The gear on a gearmotor's shaft turns a camera through a larger wheel.

- The wheel is aluminium, module 1, with 60 teeth of 20° and a 5 mm face. Its axis is 42 mm from the motor's.
- The motor's shaft is 4 mm across, with a flat 1.5 mm from its axis. The wheel's face begins 3 mm outside the motor's mounting plate, and the shaft ends 14 mm outside it. There is 20 mm of room outside the plate while the unit is in its hull; it is drawn out of the hull for a motor change.
- The motor gives 0.25 N m. Against the camera's end stop the gear can see 0.4 N m.
- It turns at about 17 rpm, now and then, in dry air and without regular greasing.
- The gear must come off for a motor change.
- Play at the camera should stay under half a degree.
- 12 a year.

A centre distance of 42 mm at module 1 means 84 teeth in all, so this gear has 24. It is turned, reamed and hobbed from free-cutting brass, which runs well against aluminium at this slow speed.

The toothed part is 5 mm wide, like the wheel. At 0.4 N m the teeth carry 0.4 / 0.012 = 33 N, and bend at about 33 / (5 x 1 x 0.34) = 20 MPa.

A 14 mm hub, 6 mm long, stands outboard of the teeth and ends with the shaft. Its M3 set screw bears on the shaft's flat and is easy to reach for a motor change.

The tooth gaps are cut 0.08 mm over size. If the wheel's are too, the play is 0.16 mm at its 30 mm radius, or 0.3° at the camera.

CAD program (build123d, mm):

```python
"""Tilt pinion. z runs outboard along the motor's shaft, from 0 at the teeth's inner face, 3 mm outside the mounting plate."""

import math
from typing import NamedTuple
from build123d import *

X = Vector(1, 0, 0)
Z = Vector(0, 0, 1)
COARSE = {2: 0.4, 2.5: 0.45, 3: 0.5, 4: 0.7, 5: 0.8, 6: 1, 8: 1.25}
EDGE = 0.5  # chamfers and lead-ins
MODULE = 1
PINION_TEETH = 24
BACKLASH = 0.08
GEAR_W = 5
GEAR_HUB_D = 14
GEAR_HUB_L = 6
MOTOR_SHAFT_D = 4


class Drilling(NamedTuple):
    """One hole. With a pitch it is tapped; a blind one ends in the drill's point."""
    at: Vector
    along: Vector
    d: float
    depth: float
    pitch: float = 0
    blind: bool = False
    reamed: bool = False
    sink: float = 0

    @property
    def drill_d(self):
        return round((self.d - self.pitch) * 20) / 20

    @property
    def drill_depth(self):
        return self.depth + 2 * self.pitch * self.blind


def tapped(at, d, depth, along=-Z, pitch=None, **more):
    return Drilling(Vector(at), along, d, depth, pitch or COARSE[d], **more)


def spot(origin, z=Z, x=None):
    """The place whose z and x point these ways."""
    return Location(Plane(origin, x_dir=x, z_dir=z))


def polar(r, degrees, z=0):
    return Vector(r * math.cos(math.radians(degrees)), r * math.sin(math.radians(degrees)), z)


def half_section(points):
    """The face to revolve about z, from (radius, z) points."""
    return Face(Wire.make_polygon([(r, 0, z) for r, z in points]))


def drill(holes):
    """Cuts the holes from the part that is being built."""
    tools = []
    for h in holes:
        r, core = h.d / 2, h.drill_d / 2
        mouth = [(h.sink / 2, 0), (r, h.sink / 2 - r)] if h.sink else [(r, 0)]
        runout = [(core, h.depth), (core, h.drill_depth)] if h.pitch and h.blind else []
        tip = h.drill_depth + h.blind * core / math.tan(math.radians(59))
        tools.append(spot(h.at, h.along) * Solid.revolve(half_section([(0, 0), *mouth, (r, h.depth), *runout, (0, tip)]), 360, Axis.Z))
    add(tools, mode=Mode.SUBTRACT)


def gear_blank(teeth, bore):
    tip, end = MODULE * (teeth + 2) / 2, GEAR_W + GEAR_HUB_L
    return [(bore / 2 + 0.3, 0), (tip, 0), (tip, GEAR_W), (GEAR_HUB_D / 2, GEAR_W), (GEAR_HUB_D / 2, end - EDGE),
            (GEAR_HUB_D / 2 - EDGE, end), (bore / 2, end), (bore / 2, 0.3)]


PINION_BLANK = gear_blank(PINION_TEETH, MOTOR_SHAFT_D)
SET_SCREW_Z = GEAR_W + GEAR_HUB_L / 2
GEAR_HOLES = [tapped((GEAR_HUB_D / 2, 0, SET_SCREW_Z), 3, GEAR_HUB_D / 2 - 1.2, -X)]
teeth = PINION_TEETH
blank = PINION_BLANK

pitch_r = MODULE * teeth / 2
base_r, root_r, tip_r = pitch_r * math.cos(math.radians(20)), pitch_r - 1.25 * MODULE, pitch_r + MODULE + 0.1
involute = lambda r: math.tan(a := math.acos(min(base_r / r, 1))) - a
half_gap = lambda r: math.degrees((math.pi * MODULE / 2 + BACKLASH) / (2 * pitch_r) + involute(r) - involute(pitch_r))
flank = [polar(r, half_gap(r)) for r in (root_r + 0.4 * MODULE, pitch_r, tip_r)]
foot = polar(root_r, half_gap(root_r) * 0.6)
with BuildSketch() as gap:
    with BuildLine():
        Polyline((foot.X, 0), foot, flank[0])
        ThreePointArc(flank)
        mirror(about=Plane.XZ)
        Line(flank[2], (flank[2].X, -flank[2].Y))
    make_face()
with BuildPart() as part:
    revolve(half_section(blank), Axis.Z)
    with BuildSketch():
        with PolarLocations(0, teeth, 180 / teeth):
            add(gap.sketch)
    extrude(amount=GEAR_W, dir=Z, mode=Mode.SUBTRACT)
    drill(GEAR_HOLES)

result = part.part
```
